One pole of a drone's 45.6 V supply meets at this bar: two battery leads come in, and four pairs of leads go out to the motor arms. Datum: the bar's centre, y along it.

- Current: 120 A in hover, 460 A at full throttle, 640 A for seconds.
- The leads end in six M5 cable lugs, one for each battery lead and each pair, 12 mm wide and 2 mm thick. They must not touch one another.
- The battery lugs are reached through holes in the deck, at y = 24 and 40.
- Lug screws are M5 x 8, driven from above. Nothing can be held beneath.
- The bar lies on an insulating seat, with 2.9 mm screws at y = ±53.
- At most 20 mm wide, to keep its distance from the other pole.
- Damp air, vibration.
- 200 a year.

All the current crosses the bar between the battery lugs and the arm lugs, so that section sets the size. Flat copper of 18 by 6 mm has 108 mm²: 1.1 A/mm² in hover and 5.9 at the 640 A peak. Past the first arm lug three quarters of it remains, 480 A through the 78 mm² beside a thread, or 6.2 A/mm² for seconds.

The thickness also serves the threads. An M5 x 8 screw through a 2 mm lug uses all 6 mm of copper, and no nut is needed below. I continue the battery lugs' 16 mm pitch to six threads, from y = -40 to 40, which leaves 4 mm between lugs.

The bar is 116 mm long, so copper runs 5 mm past the centres of its two 3.4 mm fixing holes. Flat bar needs only sawing, drilling and tapping. Tin keeps the contact faces from tarnishing.

The model, in FreeCAD:

```python
"""Bus bar. The origin is the centre of its underside, 3 mm below the bar's centre."""

import FreeCAD as App
import Part
from FreeCAD import Vector

BOTH = (1, -1)
CLEAR = {2: 2.4, 2.5: 2.9, 3: 3.4, 4: 4.5, 5: 5.5}  # clearance holes
BAR = (18, 116, 6)
BAR_STUDS = (-40, -24, -8, 8, 24, 40)
BAR_SCREW_Y = 53


def drilled(shape, holes):
    return shape.cut([Part.makeCylinder(d / 2, BAR[2] + 2, Vector(x, y, -1)) for x, y, d in holes])


def make_bus_bar():
    bar = Part.makeBox(*BAR, Vector(-BAR[0] / 2, -BAR[1] / 2, 0))
    return drilled(bar, [(0, y, 5) for y in BAR_STUDS] + [(0, s * BAR_SCREW_Y, CLEAR[3]) for s in BOTH])


result = make_bus_bar()
Part.show(result)
```
